- Glowing band along the flank of a robot's body, lit from behind by a row of LEDs that should not show as dots.
- Datum: body centre, y to the rear, z from the band's middle, mm.
- The flank is upright here and nearly flat at x 182. It rounds toward the front and rear, reaching x 160.6 at about y −163 and y 179.
- Light comes through three openings in the flank, each 66 long and 16 high, centred at y −76, 0 and 76.
- A fixed light bar across the front ends at x 160.
- The opposite flank is a mirror image.
- No screws may show. Brushed by bags and trolleys; wiped with cleaner.
- 4,000 a year.

The band follows the flank round both corners, so a flat strip will not do. I mould it in translucent green polycarbonate, which spreads the light and takes knocks better than acrylic.

It is 2 mm thick and 26 mm high, which covers the 16 mm openings with 5 mm to spare above and below. That border is where adhesive tape holds it, and the inner face stands 0.3 mm off the flank for the tape. Both ends stop at x 160.6, so 0.6 mm stays open to the front bar.

Because the flank is upright at this height, the section is the same from top to bottom. The lens is therefore symmetrical about its middle, and turned over it fits the opposite flank. One mould serves both sides and makes all 4,000. It opens sideways, away from the flank.

CAD program (build123d, mm):

```python
"""Side lens. Taped over the shell's light slots; turned over, it fits the other flank."""

import math
from bisect import bisect
from functools import cache
from build123d import *

DOOR_GAP = 1.6
DRUM_R = 250
BODY_ROWS = [
    (340, 239, 239, 239, 1.00, 0),
    (365, 235, 235, 235, 1.00, 0),
    (386, 231, 230, 231, 0.96, 0),
    (440, 220, 205, 213, 0.68, 0),
    (500, 206, 185, 200, 0.42, 0),
    (570, 191, 174, 192, 0.21, 0),
    (656, 182, 171, 189, 0.12, 0),
    (760, 186, 172, 188, 0.11, 0.02),
    (850, 192, 175, 187, 0.10, 0.04),
    (970, 201, 180, 186, 0.10, 0.07),
]
SQUARENESS = 14
SKIN_STEP = 6
DOOR_HALF = 159
BELT_Z, BELT_H, LENS_T, TAPE = 656, 26, 2, 0.3


@cache
def row_at(z):
    """The row at any height, on curves through BODY_ROWS that never overshoot them."""
    rates = [[(v - u) / (b[0] - a[0]) for u, v in zip(a, b)] for a, b in zip(BODY_ROWS, BODY_ROWS[1:])]
    slopes = [rates[0], *([2 * p * q / (p + q) if p * q > 0 else 0 for p, q in zip(a, b)] for a, b in zip(rates, rates[1:])), rates[-1]]
    k = min(max(bisect([row[0] for row in BODY_ROWS], z) - 1, 0), len(BODY_ROWS) - 2)
    h = BODY_ROWS[k + 1][0] - BODY_ROWS[k][0]
    t = (z - BODY_ROWS[k][0]) / h
    return [(1 + 2 * t) * (1 - t) ** 2 * a + t * (1 - t) ** 2 * h * p + t * t * (3 - 2 * t) * b + t * t * (t - 1) * h * q
            for a, b, p, q in zip(BODY_ROWS[k], BODY_ROWS[k + 1], slopes[k], slopes[k + 1])][1:]


def skin_point(turn, z, inset=0):
    """A point of the skin, or so far under it. turn: 0 front, 90 right flank, 180 rear; points crowd at the corners."""
    if inset:
        point = skin_point(turn, z)
        normal = (skin_point(turn + 0.1, z) - skin_point(turn - 0.1, z)).cross(skin_point(turn, z + 1) - skin_point(turn, z - 1)).normalized()
        return point - Vector(normal.X, normal.Y) * (inset / (1 - normal.Z ** 2))
    half, front, rear, roundness, splay = row_at(z)
    a = math.radians(turn) + math.sin(math.radians(4 * turn)) / 8
    r = roundness + (1 - roundness) * (abs(math.sin(a)) ** SQUARENESS + abs(math.cos(a)) ** SQUARENESS) ** (-1 / SQUARENESS)
    u, v = r * math.sin(a), r * math.cos(a)
    return Vector(u * half * (1 - splay * v), -v * (front + rear + (front - rear) * v) / 2, z)


def skin_line(first, last, z, inset):
    points = [skin_point(turn, z, inset) for turn in range(first, last + 1, SKIN_STEP)]
    return Edge.make_spline(points, parameters=list(range(len(points))))


def belt_body(inset, height):
    """The flank's section at the belt, as a prism about z = 0."""
    line = skin_line(SKIN_STEP, 180 - SKIN_STEP, BELT_Z, inset).moved(Pos(0, 0, -BELT_Z - height / 2))
    return Solid.extrude(Face(Wire([line, Edge.make_line(line @ 1, line @ 0)])), (0, 0, height))


def side_lens_stock():
    with BuildPart() as stock:
        with Locations((DOOR_HALF + DOOR_GAP, 0, 0)):
            Box(50, DRUM_R * 2, BELT_H, align=(Align.MIN, Align.CENTER, Align.CENTER))
        add(belt_body(-TAPE, 2 * BELT_H), mode=Mode.SUBTRACT)
    return stock.part


with BuildPart() as lens:
    add(side_lens_stock())
    add(belt_body(-TAPE - LENS_T, 2 * BELT_H), mode=Mode.INTERSECT)

result = lens.part
```
